The body of a 150 g pusher robot carries everything and shoves a 150 g opponent. We need 150 a year, for dry indoor floors. Dimensions in mm from centreline, axle and underside. Two gearboxes, 10 deep, 12 high, 9 long: outer faces x ±37 with 3.9 bosses, axis z 7.9, motor tails x ±11; 34 diameter wheels start at x ±40.6. Circuit board 32x19x1, centre (-21, 17.2), underside z 4.9; its battery socket's left wall (x -37.85, y 21.6 to 27.35, top z 12.9) takes plug pull. Switch knob (-22.8, 28), reached from below by a 3 mm screwdriver. Battery 36.5x18.8x11.5, centre (19.1, 20.2), lifts off 0.5 foam. Cover at z 18, 2.2 screws at (±36.2, 33.9) and (0, -9.3), 9.6 deep. The front rides on the floor, gets under 2.5 mm, and stays within y 110, x ±55. It takes 140 N head-on and 50 N downwards.

One PETG print does all of this without a mould. I print it floor down, so a head-on hit runs along the layers. The bay's walls and floor are 2 mm.

Each gearbox slides outward into a 10.3 x 12.2 mm socket, where four ribs leave 9.7 mm and grip it. The board slides back 3 mm on ledges, under one hook at its rear edge and one on the socket's wall, then drops behind a 0.8 mm detent. Low kerbs place the battery but leave it free upwards. An 11.4 x 4.8 mm floor slot passes the screwdriver.

Three struts, 12 mm high, carry the scoop. With 34 mm wheels, the body leans 5.5° until the scoop's wing tips land. The 0.6 mm lip then has its top 1.1 mm up, and the tips 1.9 mm. The tips meet a wall first, so each ends in a 3.3 mm² flat: 70 N on each gives 21 MPa.

The part in build123d (millimetres):

```python
"""Chassis."""

import math
from build123d import *

TUB_W, TUB_L, TUB_H, WALL = 80, 45, 18, 2
FLOOR, TROUGH_FLOOR = 2, 1.8  # floor thicknesses
SOCKET_W, SOCKET_H = 10.3, 12.2  # takes an N20 gearbox, 10 x 12
BLOCK_X, GEARBOX_FACE_X = 29, 37
AXLE_Z = TROUGH_FLOOR + SOCKET_H / 2
TUB_REAR = -SOCKET_W / 2 - WALL
TUB_FRONT = TUB_REAR + TUB_L
BAY_REAR, BAY_FRONT, BAY_X = SOCKET_W / 2 + WALL, TUB_FRONT - WALL, TUB_W / 2 - WALL
SHAFT_HOLE, LEAD_IN = 4.4, 0.4
RIB_W, RIB_H, RIB_PITCH, RIB_RAMP = 0.4, 0.3, 9, 1.5  # crush ribs, 0.3 tight across the gearbox plates
DIVIDER_END, DIVIDER_H, DIVIDER_R = 13.6, 13, 1
FRONT_SCREW_X, FRONT_SCREW_Y, REAR_SCREW_Y = 36.2, 33.9, -9.3
LID_SCREWS = [(-FRONT_SCREW_X, FRONT_SCREW_Y), (FRONT_SCREW_X, FRONT_SCREW_Y), (0, REAR_SCREW_Y)]
BOSS_R, BOSS_BLEND, PILOT_D, PILOT_MOUTH, PILOT_DEPTH = 2.2, 1.6, 1.8, 2.3, 10.5
LUG_ROOT, LUG_TIP, LUG_L, LUG_BLEND = 10, 5.6, 4.6, 1.5  # the lug runs down to the floor
SLOT_L, SLOT_W, SLOT_Y = 11.4, 4.8, 29.4
GUARD_W, GUARD_GAP = 1, 1.2  # a low wall keeps the screwdriver from under the board
STRUTS, STRUT_W, STRUT_FLAT, STRUT_H, STRUT_PITCH = 3, 11, 5.5, 12, 21.4
BLADE_BACK, BLADE_WALL, BLADE_H, BLADE_LEAN = 51.5, 3, 27, 2.5
LEAN_Z = 22
HEEL_Z, THROAT_Z, THROAT_WALL = 4, 13, 3.8
RAMP_Y, RAMP_Z, LIP_Y, LIP_T = 71.4, 3.8, 90, 0.6
BLADE_HALF = 29.5
WING_FACETS = [(11, 4, 1), (6, 6, 2)]  # (outward, forward, the lip's thickness there); the lip thickens toward the tips, which meet a wall first
TIP_Y = 98  # both lower tips end in the same small flat
TIP_RELIEF_Y = 95  # the tips' undersides lie flat on the ground from here on
WHEEL_D = 34
PITCH = math.degrees(math.asin(WHEEL_D / 2 / math.hypot(TIP_RELIEF_Y, AXLE_Z)) - math.atan2(AXLE_Z, TIP_RELIEF_Y))
BOARD_L = 32
BOARD_W = 19
BOARD_T = 1.0
BOARD_X = -21
BOARD_Y = 17.2
LEDGE_W, LEDGE_LAP, LEDGE_H, BOARD_PLAY, BOARD_SLIDE = 1.2, 0.7, 2.9, 0.15, 3
EDGE_HOOK_L, EDGE_HOOK_LAP, SOCKET_HOOK_L, SOCKET_HOOK_LAP, HOOK_H = 6, 0.8, 2, 0.6, 1.8
DETENT_W, DETENT_L, DETENT_H = 2, 2.4, 0.8
BOARD_Z = FLOOR + LEDGE_H
STOP_W, STOP_FOOT, STOP_L, STOP_H, STOP_Y = 2.5, 4.3, 5.6, 7, 23.4
XH3 = dict(n=3, pitch=2.5, pin=0.64, drill=0.95, ends=2.45, ahead=2.35, behind=3.4, h=7, wall=0.8, floor=2, mated=9.8)  # JST XH
BATTERY_PORT = (-11.9, 7.8)
SWITCH_AT = (-1.8, 7.1)
SWITCH_L = 9.1
PACK_L = 36.5
PACK_W = 18.8
PACK_X = 19.1
PACK_Y = 20.2
KERB_W, KERB_H, KERB_PLAY, REAR_KERB_L, END_KERB_L, END_KERB_Y = 1.4, 2.5, 0.2, 33, 12, 22.5  # low kerbs locate the pack behind and inboard
UP = (Align.CENTER, Align.CENTER, Align.MIN)


def near(vertices, x, y):
    """The corners of a sketch at (x, y) and at its mirror image."""
    return [v for v in vertices if abs(abs(v.X) - x) < 0.01 and abs(v.Y - y) < 0.01]


def tub_outline():
    """The tub in plan, with the lug for the rear screw."""
    half = [(LUG_TIP / 2, TUB_REAR - LUG_L), (LUG_ROOT / 2, TUB_REAR), (TUB_W / 2, TUB_REAR), (TUB_W / 2, TUB_FRONT)]
    with BuildSketch(mode=Mode.PRIVATE) as outline:
        Polygon(*half, *[(-x, y) for x, y in reversed(half)], align=None)
        fillet(near(outline.vertices(), LUG_ROOT / 2, TUB_REAR), LUG_BLEND)
    return outline.sketch


def blade_section(lip):
    face = BLADE_BACK + BLADE_WALL
    return [(BLADE_BACK, HEEL_Z), (BLADE_BACK + BLADE_LEAN, 0), (LIP_Y, 0), (LIP_Y, lip), (RAMP_Y, RAMP_Z), (BLADE_BACK + THROAT_WALL, THROAT_Z), (face, LEAN_Z),
            (face + BLADE_LEAN, BLADE_H), (BLADE_BACK + BLADE_LEAN, BLADE_H), (BLADE_BACK, LEAN_Z)]


def make_scoop():
    with BuildPart(mode=Mode.PRIVATE) as scoop:
        station = Vector(0, 0, 0)
        for outward, forward, lip in [(0, 0, LIP_T), (BLADE_HALF, 0, LIP_T), *WING_FACETS]:
            station += Vector(outward, forward)
            with BuildSketch(Plane(station, x_dir=(0, 1, 0), z_dir=(1, 0, 0))):
                Polygon(*blade_section(lip), align=None)
        loft(ruled=True)
        mirror(about=Plane.YZ)
        split(bisect_by=Plane.XZ.offset(-TIP_Y))
        split(bisect_by=Plane((0, TIP_RELIEF_Y, 0), z_dir=Vector(0, 0, 1).rotate(Axis.X, PITCH)))
    return scoop.part


def bay_outline():
    """The electronics bay in plan, with a screw boss in each front corner."""
    boss_x, boss_y = FRONT_SCREW_X - BOSS_R, FRONT_SCREW_Y - BOSS_R
    half = [(BLOCK_X, SOCKET_W / 2), (BLOCK_X, BAY_REAR), (BAY_X, BAY_REAR), (BAY_X, boss_y), (boss_x, boss_y), (boss_x, BAY_FRONT)]
    with BuildSketch(mode=Mode.PRIVATE) as bay:
        Polygon(*half, *[(-x, y) for x, y in reversed(half)], align=None)
        fillet(near(bay.vertices(), boss_x, boss_y), BOSS_R)
        fillet(near(bay.vertices(), BAY_X, boss_y) + near(bay.vertices(), boss_x, BAY_FRONT), BOSS_BLEND)
    return bay.sketch


def hook_section(lap):
    """A hook on a wall, about the upper edge that it holds down; its underside rises at 45 degrees to print without support."""
    with BuildSketch(mode=Mode.PRIVATE) as section:
        Polygon((-WALL / 2, 0), (-BOARD_PLAY, 0), (lap, lap + BOARD_PLAY), (lap, HOOK_H), (-WALL / 2, HOOK_H), align=None)
    return section.sketch


def kerb_section():
    """A kerb about the foot of the pack's side, with a lead-in."""
    with BuildSketch(mode=Mode.PRIVATE) as section:
        with Locations((-KERB_PLAY, 0)):
            Rectangle(KERB_W, KERB_H, align=(Align.MAX, Align.MIN))
        chamfer(section.vertices().group_by(Axis.Y)[-1].sort_by(Axis.X)[-1], LEAD_IN)
    return section.sketch


def shroud_section(port, inset):
    """A JST housing in plan, about its row of pins."""
    with BuildSketch(mode=Mode.PRIVATE) as section:
        with Locations((0, (port["ahead"] - port["behind"]) / 2)):
            Rectangle((port["n"] - 1) * port["pitch"] + 2 * (port["ends"] - inset), port["ahead"] + port["behind"] - 2 * inset)
    return section.sketch


board_left, board_right, board_rear, board_front = BOARD_X - BOARD_L / 2, BOARD_X + BOARD_L / 2, BOARD_Y - BOARD_W / 2, BOARD_Y + BOARD_W / 2
board_top, ledge_l, ledge_right = BOARD_Z + BOARD_T, board_front + BOARD_SLIDE - BAY_REAR, board_right - LEDGE_LAP + LEDGE_W
socket = Pos(BOARD_X, BOARD_Y, board_top + XH3["h"]) * Pos(*BATTERY_PORT) * shroud_section(XH3, 0)
with BuildPart() as chassis:
    extrude(tub_outline(), TUB_H)
    extrude(Plane.XY.offset(FLOOR) * bay_outline(), TUB_H, mode=Mode.SUBTRACT)
    # Motor trough, and a socket under each corner block
    with Locations((0, 0, TROUGH_FLOOR)):
        Box(2 * BLOCK_X, SOCKET_W, TUB_H, align=UP, mode=Mode.SUBTRACT)
        Box(2 * GEARBOX_FACE_X, SOCKET_W, SOCKET_H, align=UP, mode=Mode.SUBTRACT)
    with Locations((0, 0, AXLE_Z)):
        Cylinder(SHAFT_HOLE / 2, TUB_W, rotation=(0, 90, 0), mode=Mode.SUBTRACT)
    for side in (-1, 1):
        roof = TROUGH_FLOOR + SOCKET_H
        with BuildSketch(Plane.XZ):
            Polygon((side * BLOCK_X, roof), (side * (BLOCK_X + LEAD_IN), roof), (side * BLOCK_X, roof + LEAD_IN), align=None)
        extrude(amount=SOCKET_W / 2, both=True, mode=Mode.SUBTRACT)
        for wall in (-1, 1):
            with BuildSketch(Plane.XY.offset(AXLE_Z - RIB_PITCH / 2), Plane.XY.offset(AXLE_Z + RIB_PITCH / 2)):
                rib = [(BLOCK_X, 0), (GEARBOX_FACE_X, 0), (GEARBOX_FACE_X, RIB_H), (BLOCK_X + RIB_RAMP, RIB_H)]
                Polygon(*[(side * x, wall * (SOCKET_W / 2 - y)) for x, y in rib][::-side * wall], align=None)
            extrude(amount=RIB_W / 2, both=True)
        # Low divider ahead of the motor can
        with BuildSketch(Plane.XZ.offset(-BAY_REAR)) as divider:
            foot = DIVIDER_END - 2 * DIVIDER_R
            wall_line = [(foot, 0), (BLOCK_X + WALL, 0), (BLOCK_X + WALL, TUB_H), (BLOCK_X, TUB_H), (BLOCK_X, DIVIDER_H), (DIVIDER_END, DIVIDER_H), (DIVIDER_END, FLOOR), (foot, FLOOR)]
            Polygon(*[(side * x, z) for x, z in wall_line][::side], align=None)
            corners = divider.vertices()
            fillet(near(corners, DIVIDER_END, DIVIDER_H) + near(corners, DIVIDER_END, FLOOR) + near(corners, BLOCK_X, DIVIDER_H), DIVIDER_R)
        extrude(amount=WALL)
    # Ledges under three edges of the board, a guide along the side wall, and the stop at its inboard edge
    with BuildSketch(Plane.XY.offset(FLOOR)):
        with Locations((-BAY_X, BAY_REAR)):
            Rectangle(ledge_right + BAY_X, ledge_l, align=Align.MIN)
        with Locations((BOARD_X, board_rear + LEDGE_LAP)):
            Rectangle(BOARD_L - 2 * LEDGE_LAP, ledge_l, align=(Align.CENTER, Align.MIN), mode=Mode.SUBTRACT)
    extrude(amount=LEDGE_H)
    with Locations((-BAY_X, BAY_REAR, BOARD_Z)):
        Box(board_left - BOARD_PLAY + BAY_X, ledge_l, BOARD_T - BOARD_PLAY, align=Align.MIN)
    with BuildSketch(Plane.XZ.offset(-STOP_Y)):
        with Locations((board_right + BOARD_PLAY, 0)):
            Polygon((0, FLOOR), (STOP_FOOT, FLOOR), (STOP_W, STOP_H), (LEAD_IN, STOP_H), (0, STOP_H - LEAD_IN), align=None)
    extrude(amount=STOP_L / 2, both=True)
    # Hook over the board's rear edge, with the face that stops it
    with BuildSketch(Plane.YZ.offset(-DIVIDER_END - EDGE_HOOK_L)):
        with Locations((board_rear, board_top)):
            add(hook_section(EDGE_HOOK_LAP))
        with Locations((board_rear - BOARD_PLAY, BOARD_Z)):
            Rectangle(WALL / 2, BOARD_T, align=(Align.MAX, Align.MIN))
    extrude(amount=EDGE_HOOK_L)
    # Hook over the battery socket's wall, below the plug's flange: it takes the pull of the plug. Its front runs out into the wall as a lead-in
    hook = Plane(socket.bounding_box().min + (0, SOCKET_HOOK_L, 0), x_dir=(1, 0, 0), z_dir=(0, -1, 0)) * hook_section(SOCKET_HOOK_LAP)
    extrude(hook, SOCKET_HOOK_L, dir=(0, -1, 0))
    extrude(hook, BOARD_SLIDE - SOCKET_HOOK_L + BOARD_PLAY, dir=Vector(-1, 1, 0).normalized())
    # Detent ahead of the board's inboard corner
    with BuildSketch(Plane.YZ.offset(ledge_right)):
        with Locations((board_front + BOARD_PLAY, BOARD_Z)):
            Polygon((0, -LEDGE_H), (DETENT_L, -LEDGE_H), (DETENT_L, 0), (DETENT_H, DETENT_H), (0, DETENT_H), align=None)
    extrude(amount=-DETENT_W)
    # Kerbs behind the pack and at its inboard end
    extrude(Plane.YZ.offset(PACK_X) * Pos(PACK_Y - PACK_W / 2, FLOOR) * kerb_section(), REAR_KERB_L / 2, both=True)
    extrude(Plane.XZ.offset(-END_KERB_Y) * Pos(PACK_X - PACK_L / 2, FLOOR) * kerb_section(), END_KERB_L / 2, both=True)
    # Floor slot for the screwdriver that works the power switch, and its guard
    with Locations((BOARD_X + SWITCH_AT[0], SLOT_Y - SLOT_W / 2, FLOOR)):
        Box(SWITCH_L, GUARD_W, LEDGE_H - GUARD_GAP, align=(Align.CENTER, Align.MAX, Align.MIN))
    with BuildSketch():
        with Locations((BOARD_X + SWITCH_AT[0], SLOT_Y)):
            SlotOverall(SLOT_L, SLOT_W)
    extrude(amount=FLOOR, mode=Mode.SUBTRACT)
    with Locations(*[(x, y, TUB_H) for x, y in LID_SCREWS]):
        CounterSinkHole(PILOT_D / 2, PILOT_MOUTH / 2, PILOT_DEPTH, 90)
    # Three six-sided struts carry the scoop
    with BuildSketch(Plane.XZ.offset(-TUB_FRONT)):
        with Locations((0, STRUT_H / 2)), GridLocations(STRUT_PITCH, 0, STRUTS, 1):
            half = [(STRUT_FLAT / 2, -STRUT_H / 2), (STRUT_W / 2, 0), (STRUT_FLAT / 2, STRUT_H / 2)]
            Polygon(*half, *[(-x, -z) for x, z in half], align=None)
    extrude(amount=TUB_FRONT - BLADE_BACK - BLADE_WALL)
    add(make_scoop())

result = chassis.part
```
